Below the flasks of an incubator shaker, a floor separates the wet chamber from the drive. Datum: the floor's top is z = 0, y runs forward from the back wall's face, and x = 0 is the centreline.

- Side panels stand 546.2 mm apart; the front wall's inner face is at y 513. The front wall's own flanges lie against the side panels, back to y 498.
- The drive must be reachable from above. It reaches x ±145 and y 75 to 434, and the motor's top is at z −6.
- A removable cover, 356 × 436 mm and centred at y 260, closes the access. Its underside lies at z +8.
- Its ten M4 screws are at x ±159 with y 74, 198, 322 and 446, and at x 0 with y 61 and 459.
- One litre of spilled culture must stay on the floor around the cover.
- Up to 60 °C, wiped with 70% ethanol. 400 a year.

One folded sheet does it: 1.9 mm DC01, laser-cut, bent, and powder-coated after welding. All four edges turn down by 17 mm. The flanges give the spot welds a face against the walls and leave the top flat for wiping. They stop short of the corners, so they can be folded without meeting; the seams are caulked afterwards.

The opening is 300 × 380 mm, from y 70 to 450. It clears the drive by 5 mm at the sides and rear, and by 16 mm at the front.

Ten 7.1 mm holes take pressed-in standoffs. They set the cover's height, so tightening the screws can't crush its seal. Each hole's centre lies 9 mm outside the opening, which leaves 5.4 mm of metal.

Around the cover there is 0.125 m² of floor. At 8 mm deep that holds one litre.

The part in CadQuery (millimetres):

```python
"""Chamber floor. The brief's datum lies at y = 200, z = 132 here."""

import cadquery as cq

PANEL_T = 1.9
BEND = 2 * PANEL_T
HALF_W = 275
FRONT = 715
INSIDE = HALF_W - PANEL_T
LAP = 17
WALL_Y, FLOOR_Z = 200, 132
HATCH = (300, 380)
HATCH_Y = 460
HATCH_SCREWS = [(s * x, HATCH_Y + s * y) for s in (-1, 1) for x, y in ((159, -186), (159, -62), (159, 62), (159, 186), (0, 199))]
STANDOFF_HOLE = 7.1


def bent(workplane, start, end, width):
    """Floor sheet from start to end, with a lap bent down at both, width wide about workplane."""
    low = FLOOR_Z - LAP
    return (
        workplane.moveTo(start, low)
        .lineTo(start, FLOOR_Z - BEND)
        .tangentArcPoint((BEND, BEND))
        .lineTo(end - BEND, FLOOR_Z)
        .tangentArcPoint((BEND, -BEND))
        .lineTo(end, low)
        .lineTo(end - PANEL_T, low)
        .lineTo(end - PANEL_T, FLOOR_Z - BEND)
        .tangentArcPoint((-PANEL_T, PANEL_T))
        .lineTo(start + BEND, FLOOR_Z - PANEL_T)
        .tangentArcPoint((-PANEL_T, -PANEL_T))
        .lineTo(start + PANEL_T, low)
        .close()
        .extrude(width / 2, both=True)
    )


front = FRONT - PANEL_T
start, end = WALL_Y + BEND, FRONT - LAP - 1

hatch = (
    cq.Workplane("XY", origin=(0, HATCH_Y, FLOOR_Z - PANEL_T))
    .box(*HATCH, PANEL_T, centered=(True, True, False))
    .edges("|Z")
    .fillet(15)
)
screws = (
    cq.Workplane("XY", origin=(0, 0, FLOOR_Z))
    .pushPoints(HATCH_SCREWS)
    .circle(STANDOFF_HOLE / 2)
    .extrude(-PANEL_T)
)

result = (
    bent(cq.Workplane("YZ"), WALL_Y, front, 2 * (INSIDE - BEND))
    .union(bent(cq.Workplane("XZ", origin=(0, (start + end) / 2, 0)), -INSIDE, INSIDE, end - start))
    .cut(hatch)
    .cut(screws)
)
```
